This arm carries one motor of a folding quadcopter, outdoors. Datum: pivot axis, u outward, v toward the side it folds to, in mm.
- Pivot: finished journal 5.945 across, in a stack that leaves 3 for the arm.
- Three pressed detent studs, 2 across, at radius 6: 60°, 180°, 300°.
- Swing 125°. A fixed block, radius 11.6 to 18.5, stops it: by a face at 191° when open, at 39° when folded.
- Folded, it passes a spring stack 12.5 across at (92.3, 17.9). At the front left, its heel then also has to clear the folded rear motor, 25 across at (-22.6, -16.3).
- Motor axis (119.3, 11.3): four M2 screws on a 16 circle, the first 45° from the leads; shaft clip 6 across protrudes below.
- Motor leads in a 2.8 sleeve, with crimped contacts, go down near (18.5, 0.5), run underneath and rise 17.5 from the motor axis at 205°.
- Load: 4.9 N up at the motor, with propeller vibration. Keep it light.
- 4,000 a year.

The stack fixes the thickness at 3 mm, so stiffness has to come from the material: aluminium 6061-T6 sheet, milled, then hard anodised for the turning bore.

Pockets from below leave a 0.8 mm skin on top and drain downward. A zigzag rib joins the flanges, because an open channel would twist easily. Where the pockets begin the moment is 4.9 x 95 = 465 N mm and the stress about 32 MPa. The pivot end stays solid, and a full-thickness spoke lies under each motor screw.

A heel at 15.5 mm radius and a shoulder at 18.2 mm meet the stop block. The notch in the edge clears the other spring stack by about 3 mm; a straight edge would leave about 0.5 mm. Both lead slots are 9 x 3.6 mm, large enough for the contacts, with 0.5 mm chamfers to spare the sleeve.

The part in CadQuery (millimetres):

```python
"""Arm. Front left and rear right."""

import math
import cadquery as cq

MOTOR_AT = 125  # in x and y
PIVOT_X, PIVOT_Y = 47, 34
ARM_ANGLE = 44
M2_CLEAR = 2.2
ARM_T, ROOT_R, PAD_R = 3, 10.5, 14
ARM_BACK = [(7.8, -7), (80, -7)]
ARM_NOTCH = [(98, 9.2), (86.5, 8.2), (82, 11.2)]
SHOULDER_R, SHOULDER_ANGLE = 18.2, 39
HEEL_R, HEEL_ANGLE, HEEL_WIDTH, HEEL_ROOT = 15.5, 191, 12, 40  # widths in degrees; it clears the folded rear motor
ARM_CORNER_R = 1.1
LEAD_SLOT, LEAD_SLOT_CHAMFER = (9, 3.6), 0.5
ROOT_SLOT = (18.5, 0.5, 15)  # u, v, angle
LEAD_ANGLE, LEAD_SLOT_R = 205, 17.5  # where the leads leave the motor
MOTOR_PCD, CLIP_HOLE = 16, 7  # four M2 on a 16 mm circle
ARM_SKIN, POCKET_R = 0.8, 2.1  # over the pockets of the underside, and in their corners
BEAM_POCKETS = [  # the flanges widen toward the root, and a zigzag rib between them braces the arm against twist
    [(24.5, -2.9), (64.4, -4.8), (49.6, 8.5), (24.5, 7.3)], [(51.4, 8.6), (66, -4.7), (82.6, 9.9)],
    [(67.6, -4.9), (80, -5.5), (95.5, -4), (82, 7.7)], [(85.1, 6.6), (97.7, -4.3), (97.7, 7.7)]]
PAD_POCKET_R, PAD_POCKET_SHIFT, PAD_SPOKE, PAD_RECESS_D = 12.2, 0.6, 4.4, 11.6  # shifted away from the lead slot; a spoke bears each motor screw
JOURNAL_D = 6
STUD_AT = 6
STUD_ANGLES = (60, 180, 300)
STUD_D = 2


def polar(r, angle, about=(0, 0)):
    return about[0] + r * math.cos(math.radians(angle)), about[1] + r * math.sin(math.radians(angle))


MOTOR_UV = polar(math.hypot(MOTOR_AT - PIVOT_X, MOTOR_AT - PIVOT_Y), math.degrees(math.atan2(MOTOR_AT - PIVOT_Y, MOTOR_AT - PIVOT_X)) - ARM_ANGLE)
ARM_MOTOR_HOLES = [polar(MOTOR_PCD / 2, LEAD_ANGLE + 45 + 90 * k, MOTOR_UV) for k in range(4)]
ARM_SLOTS = [ROOT_SLOT, (*polar(LEAD_SLOT_R, LEAD_ANGLE, MOTOR_UV), LEAD_ANGLE)]
ARM_STUDS = [polar(STUD_AT, angle) for angle in STUD_ANGLES]


def arm_pockets():
    """Four along the beam, and four between the spokes of the motor pad."""
    depth = ARM_T - ARM_SKIN
    # x runs along a spoke
    pad = cq.Workplane(cq.Plane(origin=(*MOTOR_UV, -ARM_T / 2), xDir=(*polar(1, LEAD_ANGLE + 45), 0), normal=(0, 0, 1)))
    pockets = (
        pad.pushPoints([polar(-PAD_POCKET_SHIFT, -45)]).circle(PAD_POCKET_R).extrude(depth)
        .cut(pad.rect(2 * PAD_R, PAD_SPOKE).extrude(depth))
        .cut(pad.rect(PAD_SPOKE, 2 * PAD_R).extrude(depth))
        .edges("|Z").fillet(POCKET_R)
    )
    for corners in BEAM_POCKETS:
        pockets = pockets.union(
            cq.Workplane(origin=(0, 0, -ARM_T / 2)).polyline(corners).close().extrude(depth)
            .edges("|Z").fillet(POCKET_R)
        )
    return pockets


reach = math.dist(ARM_BACK[1], MOTOR_UV)
tangent = math.degrees(math.atan2(MOTOR_UV[1] - ARM_BACK[1][1], MOTOR_UV[0] - ARM_BACK[1][0]) - math.asin(PAD_R / reach)) - 90
back_angle = math.degrees(math.asin(ARM_BACK[0][1] / ROOT_R))
pad_start, pad_end = polar(PAD_R, tangent, MOTOR_UV), polar(PAD_R, 148, MOTOR_UV)
heel = [polar(r, a) for r, a in ((ROOT_R, HEEL_ANGLE), (HEEL_R, HEEL_ANGLE), (HEEL_R, HEEL_ANGLE + HEEL_WIDTH), (ROOT_R, HEEL_ANGLE + HEEL_ROOT))]

outline = (
    cq.Workplane()
    .polyline([polar(ROOT_R, back_angle), ARM_BACK[1], pad_start])
    .threePointArc(polar(PAD_R, 30, MOTOR_UV), pad_end)
    .polyline([*ARM_NOTCH, polar(SHOULDER_R, SHOULDER_ANGLE), polar(ROOT_R, SHOULDER_ANGLE)], includeCurrent=True)
    .threePointArc(polar(ROOT_R, 120), heel[0])
    .polyline(heel[1:], includeCurrent=True)
    .threePointArc(polar(ROOT_R, 270), polar(ROOT_R, back_angle))
    .close()
)
plan = cq.Sketch().face(outline.val())
for corner, r in [(ARM_BACK[1], 40), (polar(ROOT_R, back_angle), 3), *((p, 4) for p in ARM_NOTCH), (polar(SHOULDER_R, SHOULDER_ANGLE), 2),
                  (polar(ROOT_R, SHOULDER_ANGLE), ARM_CORNER_R), *((p, ARM_CORNER_R) for p in heel)]:
    plan = plan.reset().vertices(cq.NearestToPointSelector((*corner, 0))).fillet(r)
plan = (
    plan.reset()
    .push([(0, 0)]).circle(JOURNAL_D / 2, mode="s")
    .push([MOTOR_UV]).circle(CLIP_HOLE / 2, mode="s")
    .push(ARM_MOTOR_HOLES).circle(M2_CLEAR / 2, mode="s")
    .push(ARM_STUDS).circle(STUD_D / 2, mode="s")
)
for u, v, angle in ARM_SLOTS:
    plan = plan.push([(u, v)]).slot(LEAD_SLOT[0] - LEAD_SLOT[1], LEAD_SLOT[1], angle, mode="s")
plan = plan.reset()

arm = cq.Workplane(origin=(0, 0, -ARM_T / 2)).placeSketch(plan).extrude(ARM_T)
# both rims of the slots
arm = (
    arm.faces("|Z").edges()
    .filter(lambda e: any(math.dist((e.Center().x, e.Center().y), slot[:2]) < LEAD_SLOT[0] / 2 for slot in ARM_SLOTS))
    .chamfer(LEAD_SLOT_CHAMFER)
)
recess = cq.Workplane(origin=(*MOTOR_UV, -ARM_T / 2)).circle(PAD_RECESS_D / 2).extrude(ARM_T - ARM_SKIN)
arm = arm.cut(arm_pockets().union(recess))

result = arm
```
